Design a left-handed propeller for a ducted underwater thruster; others turn the opposite way to balance it. All positions are in mm behind the duct's mouth.

1. The duct is 42 long with a 92 bore. A fixed cover, bore 41, begins at 44.
2. The propeller carries a magnet ring, 34 across, from 11 to 41, and behind it a bearing ring, 34 across, to 46.5.
3. In front it carries two ceramic bushes, each 16 across and 4 long with a flange 18 x 1.5. Their flanges' outer faces lie at −5.8 and 5.8, between fixed thrust rings 18 across.
4. A fixed cup, 25 across, begins at 8 inside the hub.
5. 0.32 N m at 3800 rpm, for about 50 N. It also runs in reverse.
6. Silty water enters the hub from behind and must get out again.
7. 90 a year.

Twisted blades on a hollow hub, 90 times a year, don't pay for a mould. I print the propeller in PA12 powder and ream only the bush seat, to 16.2 mm.

Three blades with a pitch of 54 mm reach about 90 mm across, which leaves 1 mm to the duct. Their sections are plain ellipses, so they work both ways. If each blade takes 17 N at a radius of 32 mm, its root, about 20 x 4.3 mm, sees some 6 MPa.

The hub is 39 mm across and runs 1 mm clear inside the fixed cover. Its bore of 34.3 leaves 0.15 mm round the magnets for adhesive and a wall of 2.3 mm. A web 8.6 mm thick holds the two bushes back to back and sets their flanges at the right distance.

Between web and magnets is a chamber, 27 mm across. Three radial 3 mm holes lead out of it, just ahead of the blades, and fling water and silt outward whichever way the hub turns.

CAD program (FreeCAD, mm):

```python
"""Left propeller."""

import math

import FreeCAD as App
import Part
from FreeCAD import Vector

NOZZLE_L = 42
PROP_PITCH, BLADES = 54, 3  # 90 across
BLADE_ROWS = [(17.8, 18, 4.5), (25, 28, 3.8), (33, 35, 3), (39, 34, 2.5), (43, 24, 2.1), (44.6, 11, 1.6)]  # radius, chord, thickness
MAGNET_Z = 11
FACE_D = 18
FACE_T = 2
CERAMIC_FLANGE = 1.5
CERAMIC_SEAT = 16.2
END_PLAY = 0.2
CUP_NOSE_Z = 8
HUB_D = 39
HUB_END = 46.5
SLEEVE_L = 12
SLEEVE_Z = CUP_NOSE_Z - FACE_T - SLEEVE_L
WEB_FROM, WEB_TO = SLEEVE_Z + END_PLAY + CERAMIC_FLANGE, SLEEVE_Z + SLEEVE_L - END_PLAY - CERAMIC_FLANGE
CHAMBER_D = 27
FLUSH_D = 3
FLUSH_Z = 9


def radius_arc(start, end, radius):
    """An arc in the XZ plane that bulges to the right of the way from start to end."""
    chord = end - start
    sagitta = radius - math.sqrt(radius**2 - (chord.Length / 2) ** 2)
    side = Vector(chord.z, 0, -chord.x).normalize()
    return Part.Arc(start, (start + end) * 0.5 + side * sagitta, end).toShape()


origin, axis = Vector(0, 0, 0), Vector(0, 0, 1)

nose = SLEEVE_Z - FACE_T
hub_out = [(24, nose), (HUB_D, 7), (HUB_D, HUB_END)]
hub_in = [(FACE_D + 2, nose), (FACE_D + 2, WEB_FROM), (CERAMIC_SEAT, WEB_FROM), (CERAMIC_SEAT, WEB_TO), (CHAMBER_D, WEB_TO),
          (CHAMBER_D, MAGNET_Z), (34.3, MAGNET_Z), (34.3, HUB_END - 0.5), (35, HUB_END)]

sections = []
for radius, chord, thickness in BLADE_ROWS:
    center = Vector(radius, 0, NOZZLE_L / 2)
    pitch = math.atan(PROP_PITCH / (2 * math.pi * radius))
    along = Vector(0, math.cos(pitch), -math.sin(pitch))
    across = Vector(0, math.sin(pitch), math.cos(pitch))
    ellipse = Part.Ellipse(center + along * (chord / 2), center + across * (thickness / 2), center)
    sections.append(Part.Wire([ellipse.toShape()]))
blade = Part.makeLoft(sections, True, False, False, 8)

points = [Vector(d / 2, 0, z) for d, z in hub_out + hub_in[::-1]]
outline = Part.makePolygon(points[1:] + points[:1])
profile = Part.Wire([radius_arc(points[0], points[1], 19)] + outline.Edges)
prop = Part.Face(profile).revolve(origin, axis, 360)

flush = Part.makeCylinder(FLUSH_D / 2, HUB_D / 2, Vector(HUB_D / 4, 0, FLUSH_Z), Vector(1, 0, 0))
prop = prop.cut([flush.rotated(origin, axis, 30 + i * 360 / BLADES) for i in range(BLADES)])
prop = prop.fuse([blade.rotated(origin, axis, 60 + i * 360 / BLADES) for i in range(BLADES)])

result = prop.removeSplitter()
Part.show(result)
```
